Background: a patient sits strapped in a training chair and pushes hard with one leg. The cushion must keep the thighs in place. This part is its soft core.

Datum: the board's top face and front edge.
- It is glued to a plywood board of 523 x 508 mm, which has a slot in the middle of its front edge, 77 mm wide and 210 mm deep with a round end.
- A steel loop for the thigh strap stands in that slot. A strap 100 mm wide rises from it between the legs.
- A vinyl cover 1 mm thick is stretched over the foam.
- The back cushion overhangs the rear by 90 mm, or by 240 mm when it is slid forward. Its lower edge is 61 mm above the datum face while the seat is level.
- The seat's front can be raised by 10 degrees, about a hinge 38.5 mm behind the board and 31 mm below the datum face. The lowest 36 mm of the back cushion is foam without a board, and yields.
- Patient: up to 160 kg, 1,600 N.
- About fifteen patients a day.
- 200 a year, all alike.

The shape has curves in both directions, so cutting it from sheet foam would mean much handwork on each of the 200. It is foamed in a two-part mould. The front and rear lean in by 2 degrees for release; the two ends and the slot's walls are upright, and there the soft foam gives as it is pulled out.

Across the middle 300 mm the seat is level. Toward each side it rises by 22 mm at the front, which keeps the thighs from sliding sideways. The foam is 63 mm thick at the front of the middle and falls to 37 mm at the rear, so that the back cushion can slide forward over it while the seat is level. With the seat raised by 10 degrees and the back fully forward, the two cushions press about 35 mm into each other, which their foam takes up. With 1,600 N spread over about 0.4 x 0.4 m the mean pressure is 10 kPa.

The rim is rounded with a 32 mm radius, so the vinyl can be stretched over it. A slot 72 mm wide with a round end leaves room for the loop and the strap. The foam is about 526 x 512 mm, slightly larger than the board, so no wooden edge is felt through the cover.

The part in FreeCAD (millimetres):

```python
"""Seat foam. z = 0 is the board's underside, so its top face is at z = 12; its front edge is at y = -396.5, and its middle at x = 0."""

import FreeCAD as App
import Part
from FreeCAD import Vector
import math

VINYL = 1
PLY = 12
SEAT_NOTCH_W, SEAT_NOTCH_Y = 70, -190
# rows of station, two edges and the height at each edge; the radius of the rim
SEAT = ([(-265, -400, 115, 98, 50), (-225, -400, 115, 98, 50), (-150, -400, 115, 76, 50), (150, -400, 115, 76, 50), (225, -400, 115, 98, 50), (265, -400, 115, 98, 50)], 33)


def polar(r, angle):
    return (r * math.cos(math.radians(angle)), r * math.sin(math.radians(angle)))


def route(corners):
    """Lines and arcs through (point, radius) corners."""
    stops = []
    for k, (p, r) in enumerate(corners):
        if not r:
            stops.append((p, None, p))
            continue
        back = (corners[k - 1][0] - p).normalize()
        on = (corners[(k + 1) % len(corners)][0] - p).normalize()
        half = back.getAngle(on) / 2
        stops.append((p + back * (r / math.tan(half)), p + (back + on).normalize() * (r / math.sin(half) - r), p + on * (r / math.tan(half))))
    edges = []
    for k, (start, middle, end) in enumerate(stops):
        if middle is not None:
            edges.append(Part.Arc(start, middle, end).toShape())
        following = stops[(k + 1) % len(stops)][0]
        if (following - end).Length > 1e-6:
            edges.append(Part.LineSegment(end, following).toShape())
    return Part.Wire(edges)


def pad(inset, floor):
    """An upholstered form along x on z = floor, inset from the outside of its cover; its front and rear lean in by 2 degrees, its ends are upright."""
    rows, rim = SEAT
    first, last, lean = rows[0][0] + rim, rows[-1][0] - rim, math.tan(math.radians(2))
    count = round((last - first) / 22)
    ends = [polar(rim - inset, angle) for angle in (15, 40, 65)]
    stations = [*[(first - c, rim - inset - s) for c, s in ends], *[(first + (last - first) * k / count, 0) for k in range(count + 1)], *[(last + c, rim - inset - s) for c, s in ends[::-1]]]
    sections = []
    for x, drop in stations:
        a, b = next((a, b) for a, b in zip(rows, rows[1:]) if x <= b[0])
        t = (x - a[0]) / (b[0] - a[0])
        t = t * t * (3 - 2 * t)
        y0, y1, h0, h1 = (u + (v - u) * t for u, v in zip(a[1:], b[1:]))
        y0, y1, h0, h1, r = y0 + inset + drop, y1 - inset - drop, h0 - inset - drop, h1 - inset - drop, rim - inset - 0.9 * drop
        corners = [(y0 + floor * lean, floor, 0), (y0 + h0 * lean, h0, r), (y1 - h1 * lean, h1, r), (y1 - floor * lean, floor, 0)]
        sections.append(route([(Vector(x, y, z), radius) for y, z, radius in corners]))
    return Part.makeLoft(sections, True, False, False, 8)  # solid, smooth, open, up to degree 8


def seat_notch(grow):
    """The notch's outline at z = -5, open past the front edge and round at its rear."""
    r, rear = SEAT_NOTCH_W / 2 + grow, SEAT_NOTCH_Y + grow
    sides = Part.makePolygon([Vector(-r, rear - r, -5), Vector(-r, -500, -5), Vector(r, -500, -5), Vector(r, rear - r, -5)])
    end = Part.Arc(Vector(r, rear - r, -5), Vector(0, rear, -5), Vector(-r, rear - r, -5)).toShape()
    return Part.Face(Part.Wire(sides.Edges + [end]))


inset = VINYL
floor = PLY

form = pad(inset, floor)
notch = seat_notch(inset).extrude(Vector(0, 0, 205))

result = form.cut(notch)
Part.show(result)
```
